The starboard side of a 5.3 m welded boat needs a rail that closes its hollow wall, stiffens the edge and carries cabin and cleats. Measured inboard from the boat's outer edge, the wall reaches from 30 to 95 mm. Rails across stern and bow meet this one at right angles, with flush tops, at 0 and 5,300 mm from the stern. The cabin's flange is held by 17 M6 blind rivet nuts (9 mm holes, 15.5 mm long with head), 40 mm from the outer edge, every 200 mm from 2,010 mm on. Two mooring cleats are centred at 170 and 1,760 mm, 50 mm from the edge; each has two M6 screws 112 mm apart into a solid 20 mm square bar under the rail's top. People step on it, and it lives in rain. We build 30 a year.

A closed box suits this rail: it is stiff under a foot and hides nuts and bars. I saw it from 6063-T6 extrusion, 100 by 30 mm with a 2.5 mm wall. The width covers the wall's 95 mm; the height leaves 25 mm inside, enough for the 20 mm bars and the rivet nuts. Both ends are mitred at 45°, so the corners close without caps: 5,300 mm along the outer edge, 5,100 along the inner.

All holes go through the top wall only, so the underside stays closed. There are 17 of 9 mm for the rivet nuts and four of 6.6 mm for the cleat screws. A 12 mm hole between each pair of cleat screws lets me plug-weld the bar from above, so a mooring line pulls on solid metal and not on a thread in 2.5 mm. The flange holes are drilled after the hull is welded, through the cabin's jig, because welding moves the rail.

CAD program (build123d, mm):

```python
"""Starboard gunwale.

X points to the bow, Y to port and Z up. The origin is 50 mm ahead of the stern end,
on the rail's middle line and at half its height; the boat's outer edge is at Y = -50.
"""

from math import radians, tan
from typing import NamedTuple
from build123d import *

def tg(angle):
    return tan(radians(angle))


class Bar(NamedTuple):
    """A sawn length along X; each end is cut to (mitre, bevel) degrees."""
    section: dict
    length: float
    start: tuple = (0, 0)
    end: tuple = (0, 0)


def box(w, h, wall, r=None):
    return {"type": "box", "w": w, "h": h, "wall": wall, "r": r or wall + 1}


SIDES = (1, -1)  # port, starboard
CLEAR = {3: 3.4, 4: 4.5, 5: 5.5, 6: 6.6, 8: 9, 10: 10.5}  # clearance holes by screw size
LENGTH = 5300
BEAM = 2050
GUN_W = 100
GUN_H = 30
GUN_R = 4
GUN_T = 2.5
Y_GUN = (BEAM - GUN_W) / 2
CLEAT_PITCH = 112
CLEAT_XS = (170, 1760)
PLUG_WELD_D = 12
X_CABIN = 1960
FLANGE_SCREW_Y = 985
FLANGE_PITCH = 200
FLANGE_XS = [X_CABIN + 50 + k * FLANGE_PITCH for k in range(17)]
RIVET_NUT = (9, 14)
GUNWALE = box(GUN_W, GUN_H, GUN_T, GUN_R)
MITRED = ((-45, 0), (45, 0))  # the long edge lies on +Y, and on -Y once the rail is mirrored to starboard
SIDE_GUNWALE = Bar(GUNWALE, LENGTH - GUN_W, *MITRED)


def profile(section):
    with BuildSketch() as shape:
        match section["type"]:
            case "box":
                RectangleRounded(section["w"], section["h"], section["r"])
                offset(amount=-section["wall"], mode=Mode.SUBTRACT)
            case "rect":
                Rectangle(section["w"], section["h"])
            case "angle":
                Rectangle(section["w"], section["wall"], align=Align.MIN)
                Rectangle(section["wall"], section["h"], align=Align.MIN)
            case "polygon":
                Polygon(*section["outline"], align=None)
            case _:
                Circle(section["d"] / 2)
                if "wall" in section:
                    Circle(section["d"] / 2 - section["wall"], mode=Mode.SUBTRACT)
    return shape.sketch


def sawn(bar):
    with BuildPart() as stock:
        extrude(Plane.YZ.offset(-bar.length) * profile(bar.section), 3 * bar.length, dir=(1, 0, 0))
        for x, (mitre, bevel), keep in ((0, bar.start, Keep.TOP), (bar.length, bar.end, Keep.BOTTOM)):
            split(bisect_by=Plane((x, 0, 0), z_dir=(1, -tg(mitre), -tg(bevel))), keep=keep)
    return stock.part


SIDE_CLEAT_XS = [x - GUN_W / 2 for x in CLEAT_XS]


def flange_holes(side):
    """For the rivet nuts of the cabin's flange, in the top of a side gunwale."""
    return [(x - GUN_W / 2, side * (FLANGE_SCREW_Y - Y_GUN), GUN_H / 2) for x in FLANGE_XS]


def cleat_holes(middles):
    return [x + k * CLEAT_PITCH / 2 for x in middles for k in SIDES]


def make_port_gunwale():
    with BuildPart() as gunwale:
        add(sawn(SIDE_GUNWALE))
        with Locations(flange_holes(1)):
            Hole(RIVET_NUT[0] / 2, 2 * GUN_T)
        for xs, d in ((cleat_holes(SIDE_CLEAT_XS), CLEAR[6]), (SIDE_CLEAT_XS, PLUG_WELD_D)):
            with Locations([(x, 0, GUN_H / 2) for x in xs]):
                Hole(d / 2, 2 * GUN_T)
    return gunwale.part


with BuildPart() as gunwale:
    add(make_port_gunwale())
    mirror(about=Plane.XZ, mode=Mode.REPLACE)

result = gunwale.part
```
